- Holds a robot vacuum's main brush, motor and gears, and leads dust upward. It floats over rugs.
- Datum: floor under the body's centre; y rearward, x left; mm.
- Roller: axis y 31, z 19; bristle radius 19.2; x −71.3 to 68.9. Its left end is driven through a 686 bearing, 13 across. Its right end runs in a cap of radius 20.15, which sits in the housing at x −78.6 to −72.9. Roller and cap slide 4.3 rightward together to come off, then drop out.
- Motor: 27.7 across, 37.8 long, at y −9, z 40.3, with two M2.5 holes 16 apart. Gear pins, 2 mm: (y 2.9, z 33.9) and (15.1, 27.5).
- Saddles in the deck, open below, at x −60 and 21, y −10, z 18, 4.4 wide. The housing swings 7° up and 1° down. The bottom cover closes the saddles; from x ±83.5 to ±87.3 its inner face, at z 12, stops the housing on its way down.
- The bin's inlet is above y 28.5 to 46.5, at z 50.7.
- A guard closes it from below, with hooks at x −35 and 50 and catches at −48 and 42.
- Peak roller torque 0.14 N m; 150,000 a year.

One ABS moulding holds the roller bearing, the motor and both gear pins, so the gear centres do not depend on assembly. Two slides in the mould form the gear case and the motor's seat.

The tunnel round the roller has a radius of 20.3 mm, which leaves 1.1 mm beyond the bristles, and a 2 mm wall. It is open at the right-hand end, because the roller has to slide that way off its drive.

The throat rises to z = 44.5, short of the bin, which leaves room for a flexible seal. Its wall is 1.3 mm.

Arms carry two 4.2 mm trunnions for the saddles. They are 41 mm ahead of the roller, so 7 degrees of swing lifts it 5 mm. Bars in front and behind take the guard's hooks and catches. A lug at each end stops the housing when the robot is picked up.

CAD program (FreeCAD, mm):

```python
"""Brush housing."""

import math
import FreeCAD as App
import Part
from FreeCAD import Vector

WALL = 2
DRAFT = 1
THIN_BLEND = 0.8
SHUT_OFF = 3  # draft of an edge along which the mould's halves close on each other
SMALL, LARGE = 2.2, 2.9  # thread-forming screws
PILOT = {SMALL: 1.7, LARGE: 2.3}
BELLY = 10
THRUST_D = 3.6
ROLLER = (31, 19)
GUARD_TOP = 7.8
CATCHES = (-48, 42)
FRONT_HOOKS, TUNNEL_R, TUNNEL_X = (-35, 50), 20.3, (-79, 69.5)
FLOAT_PIVOT = (-10, 18)
FLOAT_ARMS = (-60, 21)
FLOAT_SINK = 1
TRUNNION_D = 4.2
LEAF_SPAN = 24
CATCH_BAR = (63.9, 65.4, 11.4)
BRUSH_STAGES, BRUSH_RISE, BRUSH_CASE_X = [(11, 34, 0.6), (14, 32, 0.6), (32, 28, 0.6)], 28, (71.5, 81.5)
BRUSH_MOTOR = (27.7, 37.8, 2.3, 2.5, 16)  # 385 size: can, length, shaft, thread, hole spacing
BRUSH_CASE_SCREWS = [(-12, 50.2), (8.6, 15.3)]
BRUSH_PIN_X = 70.7
IDLER_HUB = 3
THROAT = (27, 22, 30, 45)
THROAT_TOP = 44.5

YZ = App.Placement(Vector(0, 0, 0), App.Rotation(Vector(1, 1, 1), 120))  # x to y, y to z, z to x


def lean(height, draft=DRAFT):
    """How far a drafted face moves over a height."""
    return height * math.tan(math.radians(draft))


def outline(*corners):
    """A polygon."""
    return Part.makePolygon([Vector(*c) for c in corners + corners[:1]])


def band(*circles, inset=0):
    """The outline that a belt takes round circles (x, y, r), given anticlockwise; it can be set inward."""
    bearings = []
    for (x0, y0, r0), (x1, y1, r1) in zip(circles, circles[1:] + circles[:1]):
        bearings.append(math.atan2(y1 - y0, x1 - x0) - math.acos((r0 - r1) / math.hypot(x1 - x0, y1 - y0)))
    corners = []
    for (x, y, r), a, b in zip(circles, bearings[-1:] + bearings, bearings):
        half = (b - a) % math.tau / 2
        if r:
            reach, angles = r - inset, (a, a + half, b)
        else:
            reach, angles = -inset / math.cos(half), (a + half,)
        corners.append([Vector(x + reach * math.cos(t), y + reach * math.sin(t), 0) for t in angles])
    edges = []
    for corner, after in zip(corners, corners[1:] + corners[:1]):
        if len(corner) == 3:
            edges.append(Part.Arc(*corner).toShape())
        edges.append(Part.LineSegment(corner[-1], after[0]).toShape())
    return Part.Wire(edges)


def train(output, rise, stages):
    """Centre of each gear, from the motor's pinion to the output; the motor lies ahead of the output and above it."""
    reach = sum((pinion + wheel) * module / 2 for pinion, wheel, module in stages)
    gears = []
    for pinion, wheel, module in [*stages, (0, 1, 0)]:
        gears.append((output[0] - reach * math.cos(math.radians(rise)), output[1] + reach * math.sin(math.radians(rise))))
        reach -= (pinion + wheel) * module / 2
    return gears


def beside(point, rise, along, across):
    """A point so far along a gear train and so far above it."""
    c, s = math.cos(math.radians(rise)), math.sin(math.radians(rise))
    return point[0] + along * c + across * s, point[1] - along * s + across * c


def block(x0, x1, y0, y1, z0, z1, draft=DRAFT):
    """A block that narrows upward by the draft."""
    d = lean(z1 - z0, draft)
    wedge = Part.makeWedge(x0, z0, -y1, -y1 + d, x0 + d, x1, z1, -y0, -y0 - d, x1 - d)
    return wedge.rotated(Vector(0, 0, 0), Vector(1, 0, 0), 90)


def drawn(lower, upper, z0, z1):
    """A drafted solid between an outline at z0 and one at z1."""
    return Part.makeLoft([lower.translated(Vector(0, 0, z0)), upper.translated(Vector(0, 0, z1))], True, True)


def rod(d, point, z0, z1):
    return Part.makeCylinder(d / 2, z1 - z0, Vector(point[0], point[1], z0))


def stub(d, point, z0, z1):
    """A round boss that narrows upward by the draft."""
    return Part.makeCone(d / 2, d / 2 - lean(z1 - z0), z1 - z0, Vector(point[0], point[1], z0))


def sideways(sketch, x0, x1):
    """A sketch in y and z, extruded across the robot."""
    solid = Part.Face(sketch.translated(Vector(0, 0, x0))).extrude(Vector(0, 0, x1 - x0))
    return solid.transformed(YZ.toMatrix())


def fin(sketch, x, width, foot, draft=0.6):
    """A sketch in y and z, so wide across the robot at its foot and drafted upward."""
    return sideways(sketch, x - width, x + width).common(block(x - width / 2, x + width / 2, -200, 200, foot, foot + 20, draft))


def turned(*profile, at=(0, 0)):
    """A profile in radius and height, revolved."""
    section = Part.Face(Part.makePolygon([Vector(r, 0, z) for r, z in profile + profile[:1]]))
    return section.revolve(Vector(0, 0, 0), Vector(0, 0, 1), 360).translated(Vector(at[0], at[1], 0))


def pilots(points, size, z0, z1):
    """Cored holes for thread-forming screws, with a lead-in at z0."""
    r, way = PILOT[size] / 2, math.copysign(1, z1 - z0)
    tip = [(r, z0 + 7 * way), (r - 0.1, z1)] if abs(z1 - z0) > 8 else [(r, z1)]
    return [turned((0, z0), (r + 0.3, z0), (r, z0 + 0.3 * way), *tip, (0, z1), at=p) for p in points]


def thrust_boss(d, z0, z1, at):
    """A gear runs against its narrow tip."""
    return turned((0, z0), (d / 2, z0), (d / 2 - 0.1, z1 - 0.8), (THRUST_D / 2 + 0.1, z1 - 0.5), (THRUST_D / 2, z1), (0, z1), at=at)


BRUSH_TRAIN = train(ROLLER, BRUSH_RISE, BRUSH_STAGES)
BRUSH_MOTOR_SCREWS = [beside(BRUSH_TRAIN[0], BRUSH_RISE, 0, side * BRUSH_MOTOR[4] / 2) for side in (1, -1)]


def throat_outline(by):
    front, rear, y0, y1 = THROAT
    r = 3 + by
    return band((3 - front, y0 + 3, r), (front - 3, y0 + 3, r), (rear - 3, y1 - 3, r), (3 - rear, y1 - 3, r))


def swung(point, pivot, angle):
    """Where a point in y and z lies once it has turned about a pivot; what is behind the pivot rises."""
    a, u, v = math.radians(angle), point[0] - pivot[0], point[1] - pivot[1]
    return pivot[0] + u * math.cos(a) - v * math.sin(a), pivot[1] + u * math.sin(a) + v * math.cos(a)


def tunnel(r, foot):
    y, z = ROLLER
    out = r + lean(z - foot)
    return band((y - out, foot, 0), (y + out, foot, 0), (y, z, r))


def brush_case_outline(w, inset=0):
    motor, idler = BRUSH_TRAIN[0], BRUSH_TRAIN[2]
    return band((7 + w, GUARD_TOP + w, 0), (ROLLER[0] + 11.6 - w, GUARD_TOP + w, 0), (*ROLLER, 11.2 - w), (*idler, 14 - w), (*motor, 13.2 - w), (5.5 + w, 14 + w / 2, 0), inset=inset)


def brush_housing_blank():
    (x0, x1), (y, z), outer = TUNNEL_X, FLOAT_PIVOT, TUNNEL_R + WALL
    front, rear = ROLLER[0] - outer + 1, ROLLER[0] + outer - 1
    ends = block(x0 - 2.4, x1 + 2.3, 0, 60, GUARD_TOP, 50).fuse(block(x0 - 2.9, 0, 0, 60, GUARD_TOP, 50, SHUT_OFF)).removeSplitter()
    housing = sideways(tunnel(outer, GUARD_TOP), -90, 90).common(ends)
    case = sideways(brush_case_outline(0), 60, BRUSH_CASE_X[1]).common(block(x1 - 0.7, 90, -40, 60, GUARD_TOP, 60, 0.6))
    throat = drawn(throat_outline(0), throat_outline(-lean(THROAT_TOP - 30)), 30, THROAT_TOP)
    housing = housing.fuse(case).fuse(throat).removeSplitter()
    # Foot of the throat on the tunnel
    housing = housing.makeFillet(THIN_BLEND, [e for e in housing.Edges if abs(e.CenterOfMass.x) < THROAT[0] and e.BoundBox.ZMin > 30 and e.BoundBox.ZMax < THROAT_TOP - 1])

    # Arms with the trunnions on which the module floats
    arm = outline((y, z), (3, z), (6, 13), (6.2, GUARD_TOP), (front, GUARD_TOP), (front + 1, 21), (y + 3, 21), (y, z + 1))
    parts = [fin(arm, x, 6.2, GUARD_TOP) for x in FLOAT_ARMS]
    parts += [Part.makeCylinder(TRUNNION_D / 2, 12.6, Vector(x - 6.3, y, z), Vector(1, 0, 0)) for x in FLOAT_ARMS]

    # Bars behind which the guard's hooks and catches hold, and the two lugs on which the module hangs when the robot is lifted
    cheek = outline((2.5, 15), (5.3, 15), (5.7, GUARD_TOP), (front, GUARD_TOP), (front, 17), (2.5, 17))
    parts += [fin(cheek, x + side * 7.2, 2, GUARD_TOP) for x in FRONT_HOOKS for side in (1, -1)]
    parts += [Part.makeBox(14.4, 2, 2, Vector(x - 7.2, 2.5, 15)) for x in FRONT_HOOKS]
    for x in CATCHES:
        frame = block(x - LEAF_SPAN - 4.4, x + LEAF_SPAN + 4.4, rear, CATCH_BAR[1], GUARD_TOP, CATCH_BAR[2])
        parts.append(frame.cut(block(x - LEAF_SPAN - 2.7, x + LEAF_SPAN + 2.7, rear + 2.4, CATCH_BAR[0], GUARD_TOP, CATCH_BAR[2], -DRAFT)))
    rest = swung((rear + 0.9, BELLY + WALL), FLOAT_PIVOT, FLOAT_SINK)[1]
    for side, root in ((-1, x0 - 1), (1, x1 + 1)):
        lug = [(side * 87, rest), (side * 83, rest), (side * 82.8, GUARD_TOP), (root, GUARD_TOP), (root, 19), (side * 87, 16.5)]
        lug = Part.Face(Part.makePolygon([Vector(px, 0, pz) for px, pz in lug + lug[:1]])).extrude(Vector(0, 60, 0))
        parts.append(lug.common(block(-90, 90, rear - 0.7, rear + 0.9, GUARD_TOP, 20, 0.6)))
    housing = housing.multiFuse(parts).removeSplitter()
    # Top of the catches' frames along the tunnel
    housing = housing.makeFillet(THIN_BLEND, [e for e in housing.Edges if e.BoundBox.ZMin > CATCH_BAR[2] - 0.05 and e.BoundBox.ZMax < CATCH_BAR[2] + 0.05 and rear < e.CenterOfMass.y < rear + 1.7])

    # The tunnel is open at the roller's free end, so that the roller slides off its square
    room = sideways(tunnel(TUNNEL_R, GUARD_TOP - 1), -90, 90).common(block(-95, x1 + 0.3, 0, 60, GUARD_TOP - 1, 50))
    housing = housing.cut(room).removeSplitter()
    # The upright corners of the end wall; the blend runs on round the arch
    housing = housing.makeFillet(THIN_BLEND, [e for e in housing.Edges if x1 < e.CenterOfMass.x < x1 + 0.3 and abs(e.CenterOfMass.y - ROLLER[0]) < TUNNEL_R + 0.5 and e.BoundBox.XLength < 0.5 and e.BoundBox.YLength < 1 and e.BoundBox.ZLength > 5])
    return housing.cut(drawn(throat_outline(-1.3), throat_outline(-1.3 - lean(THROAT_TOP + 1 - 30)), 30, THROAT_TOP + 1))


def brush_case_core():
    """The room of the gear case, with its bosses and bores."""
    (x0, x1), (motor, compound, idler) = BRUSH_CASE_X, BRUSH_TRAIN[:3]
    inset = lean(x1 - x0, 0.6)
    core = drawn(brush_case_outline(1.5, inset), brush_case_outline(1.5), x0, x1)
    # Screw bosses in the wall, each with its seam turned away from the room
    for (y, z), bearing in zip(BRUSH_CASE_SCREWS, (107, 210)):
        boss = Part.makeCone(2.3 + inset, 2.3, x1 - x0, Vector(y, z, x0))
        core = core.cut(boss.rotated(Vector(y, z, 0), Vector(0, 0, 1), bearing))
    core = core.removeSplitter()
    core = core.makeFillet(THIN_BLEND, [e for e in core.Edges if e.BoundBox.ZMax < x0 + 0.1])
    for boss in (stub(5, compound, x0 - 1, x0 + 1.5), thrust_boss(5, x0 - 1, x0 + 5.5 - IDLER_HUB, idler), stub(16, ROLLER, x0 - 1, x0 + 4)):
        core = core.cut(boss)
    bores = [rod(10.1, motor, TUNNEL_X[1], x1)]
    bores += [rod(2.7, p, TUNNEL_X[1], x1) for p in BRUSH_MOTOR_SCREWS]
    bores.append(rod(10.6, ROLLER, TUNNEL_X[1] - 0.5, x1))
    bores += [rod(1.97, p, BRUSH_PIN_X, x1) for p in (compound, idler)]
    bores.append(rod(12.96, ROLLER, x0 - 1, x1))
    bores += pilots(BRUSH_CASE_SCREWS, SMALL, x1, x0 + 1)
    return core.multiFuse(bores).removeSplitter().transformed(YZ.toMatrix())


def brush_motor_seat():
    return Part.makeCylinder((BRUSH_MOTOR[0] + 0.5) / 2, TUNNEL_X[1] + 130, Vector(-130, *BRUSH_TRAIN[0]), Vector(1, 0, 0))


def make_brush_housing():
    return brush_housing_blank().cut(brush_case_core()).cut(brush_motor_seat()).removeSplitter()


result = make_brush_housing()
Part.show(result)
```
